- This pin joins a robot's knee rod to the crank that drives it.
- Datum: the rod's mid-plane, outward positive.
- Rod: 12 mm wide, with a PTFE-lined bush of 16 mm bore. It swings through about 130° and needs a little end play.
- Crank: steel, 9 mm thick, its near face at -7 mm, with a 15 mm hole.
- The thigh's wall lies 16 mm out and never moves toward the pin.
- Load: 13.5 kN across the pin at peak, in either direction.
- The pin goes in after the crank and the rod, from the outside, with no access behind the crank. The thigh's wall is fitted after it.
- Needed: 100 a year.

Held at one end only, the pin is a short cantilever. The rod pulls 7 mm from the crank: 13,500 x 7 = 94.5 N m, and on the 15 mm section that is about 285 MPa. Hardened 42CrMo4 takes it, and grinding gives the bush a smooth track at 13,500 / (16 x 12) = 70 MPa.

The shank is 16 mm for 13.5 mm of length, then steps down to 15.03 mm for the press fit. The step stops the pin at the right depth, which matters because nobody can reach behind the crank. It leaves the rod 1.5 mm of end play.

The 20 mm head is 9 mm high, so it ends 0.5 mm from the thigh's wall. If the press fit creeps, the wall keeps the pin in.

The 9 mm grip is the weak point. A linear estimate puts about 870 MPa at the hole's mouth at peak, so this joint needs a load test.

CAD program (CadQuery, mm):

```python
"""Knee crank pin. z = 0 is the underside of its head, 6.5 mm outward of the rod's mid-plane; +z points outward."""

import cadquery as cq

LEAD = 0.5
PIN_PRESS = 0.03
KNEE_BUSH = (16, 18, 12)
KNEE_CRANK_X = (-16, -7)
CRANK_PIN_HEAD = (20, 9)
PIN_STEP = 1  # a crank pin's pressed end is this much thinner, and stops on the step


def headed_pin(d, head, running, pressed):
    """Head on z = 0; the rod runs on the upper part of the shank, and the lower part is pressed into the crank."""
    r, seat = (d - 0.01) / 2, (d - PIN_STEP + PIN_PRESS) / 2
    pressed_end = (
        cq.Workplane("XY", origin=(0, 0, -running))
        .circle(seat)
        .extrude(-pressed)
        .faces("<Z")
        .edges()
        .chamfer(LEAD)
    )
    return (
        cq.Workplane("XY")
        .circle(head[0] / 2)
        .extrude(head[1])
        .faces(">Z")
        .edges()
        .chamfer(LEAD)
        .union(cq.Workplane("XY").circle(r).extrude(-running))
        .union(pressed_end)
    )


result = headed_pin(KNEE_BUSH[0], CRANK_PIN_HEAD, KNEE_BUSH[2] + 1.5, KNEE_CRANK_X[1] - KNEE_CRANK_X[0])
```
